One upright wall of a cassette for thirteen ring frames, 380 mm over flats, 1.5 thick. Datum: mid-length x=0, forward positive; seating edge z=0. The walls' inner faces stand 367.4 apart. Slot centres: z=32.7, then every 10; total side play 1 to 2.5.

From inside enter: base, 5 thick, top z=19, 4 deep, threads x=−66.5 and 53.5; cover from z=165 and tie bars' 4.8 tongues at z=167.5, 7 deep, threads x=±188.5; rear stop, 12 wide, x=−88, 3 deep. Bridge threads: x=−18.5 and 39.5, z=177. Rear stop threads: z=37.7, 67.7, 117.7 and 147.7. The bridge's threads are M4, all others M3.

A comb at x=88, 13 wide, flush inside, is 4.9 deep, but 9.7 between z=25.5 and 157.5. It drops 5, rises 1, and leaves frames 4.8 of height near the slot roots, or 4.5 on a stage 0.3 below the seating edge. Its 12 x 6 foot starts at z=0. A spring 4 across, centred 3.5 from the wall's outer face, stands in the foot from z=4 to 17.5 and presses it down. A shoulder screw, 4 across with a 6 x 3 head, enters the comb from outside at z=169.5. Tilted frames push it outward with 130 N. Stacking pins, 5 across at x=−4, stand 5 proud on top. Water-washed; keep mass low. 600 a year.

Slots and seating edge must agree closely, so I mill both in one set-up from 6063-T6 flat bar, then anodise. Slots 7 deep put the roots 381.4 apart, which gives 1.4 of play. At 6 high they leave 4 mm ribs, and their mouths flare to 8.4.

The comb settles the thickness: its bed is 10 deep, so a 12 mm plate keeps 2 behind it. The bed ends at z=20.5, which stops the comb after 5. A notch 17 wide passes the foot, and its roof at z=7 stops the rise after 1. Beside the comb the slot roofs ramp down to 4.5 near the root, so frames pass under the teeth, and the roots ramp back 0.4 so that a corner meets no edge.

Outer pockets 2.5 deep save mass. They stop 16.5 either side of the comb's centre, because they would break into its bed. Behind the rear stop, where no rim is carried, an 85 x 144 window saves more.

The model, in build123d:

```python
"""Lock side."""

from math import atan2, degrees, radians, tan
from build123d import *

LENGTH = 389
HEIGHT = 182
SIDE_T = 12
END = LENGTH / 2
PLAY = 0.1
CLEAR = {3: 3.4, 4: 4.5}
CBORE_D = {3: 6.5, 4: 8}
CBORE_DEPTH = {3: 3.2, 4: 4.3}
SLOTS, PITCH, FIRST_SLOT = 13, 10, 32.7
SLOT_W, SLOT_DEPTH = 6, 7
LEAD, LEAD_ANGLE, FLARE = 7, 30, 1.2
LEAD_SLOPE = tan(radians(LEAD_ANGLE))
SLOT_Z = [FIRST_SLOT + i * PITCH for i in range(SLOTS)]
FIELD = (SLOT_Z[0] - SLOT_W / 2, SLOT_Z[-1] + SLOT_W / 2)
WINDOW_X, WINDOW_Z, CORNER_R = (-184, -99), (20, 164), 10
POCKET_X, POCKET_Z, POCKET_DEPTH, POCKET_FILLET = (-80, 184), (22, 161), 2.5, 2
TOP_GROOVE, BASE_GROOVE, RELIEF = (165, 170), (13.8, 19), (3, 12)
GROOVE_DEPTH = 4
GROOVES = [(TOP_GROOVE, SLOT_DEPTH), (BASE_GROOVE, GROOVE_DEPTH)]
PIN_X, PIN_D, PIN_PROUD = -4, 5, 5  # stacking pin
PIN_L = 12
PIN_DEPTH = PIN_L - PIN_PROUD
SPARE_X = -46  # empty hole in the top edge
SOCKET_D, SOCKET_DEPTH = 5.5, 6  # takes the pin of the cassette below
SOCKET_LAND = 10  # the relief ends either side of the socket
GRUB_X = 173  # a set screw, finger tight, keeps the top cover from rattling
GRUB_IN = 4
STOP_X = -88
STOP_W = 12
STOP_SUNK = 3
STOP_Z = sum(FIELD) / 2
LAND = 5  # the slots end either side of the stop's screws, which pass through solid metal
STOP_HOLES = [n * PITCH for n in (-5.5, -2.5, 2.5, 5.5)]
COMB_X = 88
COMB_W = 13
STROKE, OVERTRAVEL = PITCH / 2, 1  # locked, a tooth leaves 0.8 of the slot below and 1.3 above
CATCH_IN = 3
GATE, THROAT, ROOT_DIP = (7.5, 17.5), 4.5, 0.4
LEG_T = 4.9
SPINE_T = 9.7
SPINE_Z = (25.5, 157.5)
BED_CLEAR = 0.3  # only the legs are guided: nothing rubs beside the slots
BED_W, BED_DEPTH = COMB_W + 2 * BED_CLEAR, SPINE_T + BED_CLEAR
BED_Z, BED_R = (SPINE_Z[0] - STROKE, SPINE_Z[1] + 2 * OVERTRAVEL), 2.5
WEB_W = 33  # full wall behind the comb
LOCK_POCKETS = [(POCKET_X[0], COMB_X - WEB_W / 2), (COMB_X + WEB_W / 2, POCKET_X[1])]
GUIDE_Z = 169.5
GUIDE_SLOT_Z = (GUIDE_Z - STROKE - 0.3, GUIDE_Z + OVERTRAVEL + 0.3)
GUIDE_SLOTS = [(7, 3.3), (4.3, SIDE_T - LEG_T)]  # width and depth for head and shoulder
FOOT_H = 6
FOOT_NOTCH_W, FOOT_NOTCH_R = 17, 1.7  # through the side plate, so that it clears the comb below too
SPRING_L = 13.5
SPRING_BORE, SPRING_IN, SPRING_Z = 4.5, 3.5, 4  # seated in the foot and in the side plate
TIE_W = 12
TIE_X, TIE_Z = END - TIE_W / 2, sum(TOP_GROOVE) / 2
BASE_T = 5
BASE_Z = BASE_GROOVE[1] - BASE_T  # the base's top lies against the groove's upper flank
BASE_SCREWS = (-66.5, 53.5)
BRIDGE_X = 10.5
BRIDGE_T = 10
BRIDGE_Z = HEIGHT - BRIDGE_T
BRIDGE_SCREWS = (-29, 29)
SIDE_SCREWS = {
    3: [(STOP_X, STOP_Z + z) for z in STOP_HOLES] + [(x, BASE_Z + BASE_T / 2) for x in BASE_SCREWS]
    + [(-TIE_X, TIE_Z), (TIE_X, TIE_Z)],
    4: [(BRIDGE_X + x, BRIDGE_Z + BRIDGE_T / 2) for x in BRIDGE_SCREWS],
}
UP = (Align.CENTER, Align.CENTER, Align.MIN)


def about(centre, width):
    return centre - width / 2, centre + width / 2


def corners(x, y):
    return [(x[0], y[0]), (x[1], y[0]), (x[1], y[1]), (x[0], y[1])]


def rounded(points, radius=0):
    """Sketch of a polygon with rounded corners."""
    with BuildSketch() as outline:
        Polygon(*points, align=None)
        if radius:
            fillet(outline.vertices(), radius)
    return outline.sketch


def cut_box(x, y, z):
    """Takes the room between three pairs of limits out of the part being built."""
    with Locations((sum(x) / 2, sum(y) / 2, sum(z) / 2)):
        Box(*(abs(b - a) for a, b in (x, y, z)), mode=Mode.SUBTRACT)


def bore(at, along, d, depth):
    with Locations(Plane(at, z_dir=along)):
        Cylinder(d / 2, depth, align=UP, mode=Mode.SUBTRACT)


def drilled(at, along, d, depth, point=118):
    """A blind hole that ends in the point of its drill."""
    bore(at, along, d, depth)
    with Locations(Plane(at, z_dir=along).offset(depth)):
        Cone(d / 2, 0, d / 2 / tan(radians(point / 2)), align=UP, mode=Mode.SUBTRACT)


def side_plate(pockets):
    """What both sides share. It lies on its outer face, with y up the cassette."""
    inner_face = Plane.XY.offset(SIDE_T)
    with BuildPart() as side:
        with BuildSketch(Plane.XZ):
            Polygon((-END, 0), (END, 0), (END, SIDE_T - LEAD * LEAD_SLOPE),
                    (END - LEAD, SIDE_T), (-END, SIDE_T), align=None)
        extrude(amount=-HEIGHT)
        with BuildSketch(inner_face):
            with Locations([(0, z) for z in SLOT_Z]):
                SlotCenterPoint((END, 0), (STOP_X + LAND, 0), SLOT_W)
                SlotCenterPoint((WINDOW_X[1], 0), (STOP_X - LAND, 0), SLOT_W)
            with Locations([(END - LEAD / 2, z) for z in SLOT_Z]):
                Trapezoid(SLOT_W + 2 * FLARE, LEAD, degrees(atan2(LEAD, FLARE)), rotation=90)
            Polygon(*corners((-END, sum(WINDOW_X) / 2), FIELD), align=None)  # the rear post has no ribs
        extrude(amount=-SLOT_DEPTH, mode=Mode.SUBTRACT)
        for heights, depth in GROOVES:
            cut_box((-END, END), heights, (SIDE_T - depth, SIDE_T))
        with BuildSketch(inner_face), Locations((0, sum(RELIEF) / 2)):
            for end in (-1, 1):
                SlotCenterPoint((end * END, 0), (PIN_X + end * SOCKET_LAND, 0), RELIEF[1] - RELIEF[0])
        extrude(amount=-GROOVE_DEPTH, mode=Mode.SUBTRACT)
        cut_box(about(STOP_X, STOP_W + 2 * PLAY), (0, HEIGHT), (SIDE_T - STOP_SUNK, SIDE_T))
        extrude(rounded(corners(WINDOW_X, WINDOW_Z), CORNER_R), SIDE_T, mode=Mode.SUBTRACT)
        for pocket in pockets:
            extrude(rounded(corners(pocket, POCKET_Z), CORNER_R), POCKET_DEPTH, mode=Mode.SUBTRACT)
        floors = side.faces().filter_by(Plane.XY).filter_by_position(Axis.Z, *about(POCKET_DEPTH, PLAY))
        fillet(floors.edges(), POCKET_FILLET)
        for size, places in SIDE_SCREWS.items():
            with Locations([Pos(place) * Rot(180, 0, 0) for place in places]):
                CounterBoreHole(CLEAR[size] / 2, CBORE_D[size] / 2, CBORE_DEPTH[size], SIDE_T)
        drilled((PIN_X, HEIGHT, SIDE_T / 2), (0, -1, 0), PIN_D, PIN_DEPTH)
        drilled((SPARE_X, HEIGHT, SIDE_T / 2), (0, -1, 0), SOCKET_D, SOCKET_DEPTH)
        drilled((PIN_X, 0, SIDE_T / 2), (0, 1, 0), SOCKET_D, SOCKET_DEPTH)
        bore((GRUB_X, HEIGHT, SIDE_T - GRUB_IN), (0, -1, 0), 4, HEIGHT - TIE_Z)
    return side.part


def gate_outline(level, fall):
    """Ramps down from a level on both sides of the comb."""
    near, far = GATE
    return [(COMB_X - far, level), (COMB_X - near, level - fall), (COMB_X + near, level - fall), (COMB_X + far, level)]


root = SIDE_T - SLOT_DEPTH
with BuildPart() as side:
    add(side_plate(LOCK_POCKETS))
    with BuildSketch(*[Plane.XZ.offset(-z) for z in SLOT_Z]):
        Polygon(*gate_outline(root, ROOT_DIP), align=None)
    extrude(amount=SLOT_W / 2, both=True, mode=Mode.SUBTRACT)
    with BuildSketch(Plane.XY.offset(root - ROOT_DIP)), Locations([(0, z) for z in SLOT_Z]):
        Polygon(*gate_outline(SLOT_W / 2, SLOT_W - THROAT), align=None)
    extrude(amount=ROOT_DIP + SLOT_DEPTH - CATCH_IN)
    cut_box(about(COMB_X, COMB_W + 2 * PLAY), (0, HEIGHT), (SIDE_T - LEG_T - PLAY, SIDE_T))
    notch = corners(about(COMB_X, FOOT_NOTCH_W), (-FOOT_H, FOOT_H + OVERTRAVEL))
    extrude(rounded(notch, FOOT_NOTCH_R), SIDE_T, mode=Mode.SUBTRACT)
    with BuildSketch(Plane.XY.offset(SIDE_T)):
        add(rounded(corners(about(COMB_X, BED_W), BED_Z), BED_R))
    extrude(amount=-BED_DEPTH, mode=Mode.SUBTRACT)
    for width, depth in GUIDE_SLOTS:
        with BuildSketch(), Locations((COMB_X, sum(GUIDE_SLOT_Z) / 2)):
            SlotCenterToCenter(GUIDE_SLOT_Z[1] - GUIDE_SLOT_Z[0], width, rotation=90)
        extrude(amount=depth, mode=Mode.SUBTRACT)
    bore((COMB_X, SPRING_Z, SPRING_IN), (0, 1, 0), SPRING_BORE, SPRING_L)

result = side.part
```
